- Carries the magnet ring of a brushless motor on its shaft.
- Datum: the rear face of the front bearing's inner ring, which is 22.8 mm across. Distances count rearward.
- Shaft: 16 mm, with a 5 mm wide key that stands 2 mm proud and is 25 mm long, centred at 35 mm.
- Magnet ring: a steel ring of 72 mm bore, from 10.5 to 65.5 mm. It must end up true to the shaft, since the air gap is 0.6 mm.
- A 20 mm spacer sleeve presses on the rear at 65.5 mm.
- The motor's front wall reaches to 3 mm and has a 29 mm hole. Windings begin at 4 mm, with an 89 mm bore.
- Torque: 15 N m peak, up to 3,000 rpm, either way.
- Closed, dry housing. Four a year.

All the surfaces that matter are round and share one axis, so the hub is turned from 6061 bar. Aluminium keeps a nearly solid piece at roughly 0.6 kg.

A 22.5 mm neck passes through the hole in the motor's wall and touches only the bearing's inner ring. Behind it a 76 mm shoulder, 3 mm thick, sets the magnet ring's position and stays well inside the windings.

The seat is 71.95 mm. The 0.05 mm of clearance lets the ring slide on and leaves room for adhesive, while the air gap changes little. The bore is reamed to 16.05 mm, so the hub slides along the shaft and is clamped between bearing and spacer.

The key carries the torque: 15 N m at 8 mm radius is 1,875 N. Over 20 mm of straight key and 2 mm of height that is 47 MPa, which aluminium stands. The keyway is broached through the whole length. In the neck its corners leave only 0.6 mm of wall, and a 0.5 mm chamfer, as on the other corners, would cut that to 0.1 mm at the front face. This chamfer is therefore 0.2 mm, which leaves 0.4 mm. The broach could still bulge or tear so thin a wall, so the neck is turned to 22.5 mm only after broaching.

The part in CadQuery (millimetres):

```python
"""Rotor hub. z runs rearward, and the brief's datum lies at z = 155."""

import cadquery as cq

FRONT_BEARING = (17, 35, 10)
KEY = 5
KEY_RISE = 2.3
SLIP = 0.05
EDGE = 0.5  # lead-in on turned pieces
NECK_EDGE = 0.2  # at the neck's front face, where the keyway's corners come close
MOTOR_FRONT = 145
STACK_FROM = 165.5
STACK_L = 55
ROTOR_BORE = 72
SHAFT_D = 16
STACK_END = STACK_FROM + STACK_L

FRONT_SEAT = MOTOR_FRONT + FRONT_BEARING[2]

d = SHAFT_D + SLIP
bore_r = d / 2
neck_r = 22.5 / 2
flange_r = (ROTOR_BORE + 4) / 2
seat_r = (ROTOR_BORE - SLIP) / 2

hub = (
    cq.Workplane("XZ")
    .polyline(
        [
            (bore_r + EDGE, FRONT_SEAT),
            (neck_r - NECK_EDGE, FRONT_SEAT),
            (neck_r, FRONT_SEAT + NECK_EDGE),
            (neck_r, STACK_FROM - 3),
            (flange_r - EDGE, STACK_FROM - 3),
            (flange_r, STACK_FROM - 3 + EDGE),
            (flange_r, STACK_FROM - EDGE),
            (flange_r - EDGE, STACK_FROM),
            (seat_r, STACK_FROM),
            (seat_r, STACK_END - EDGE),
            (seat_r - EDGE, STACK_END),
            (bore_r + EDGE, STACK_END),
            (bore_r, STACK_END - EDGE),
            (bore_r, FRONT_SEAT + EDGE),
        ]
    )
    .close()
    .revolve(360, (0, 0, 0), (0, 1, 0))
)

# keyway, broached before the neck is turned to 22.5
keyway = cq.Workplane("XY", origin=(0, 0, FRONT_SEAT)).box(
    d / 2 + KEY_RISE, KEY, STACK_END - FRONT_SEAT, centered=(False, True, False)
)

result = hub.cut(keyway)
```
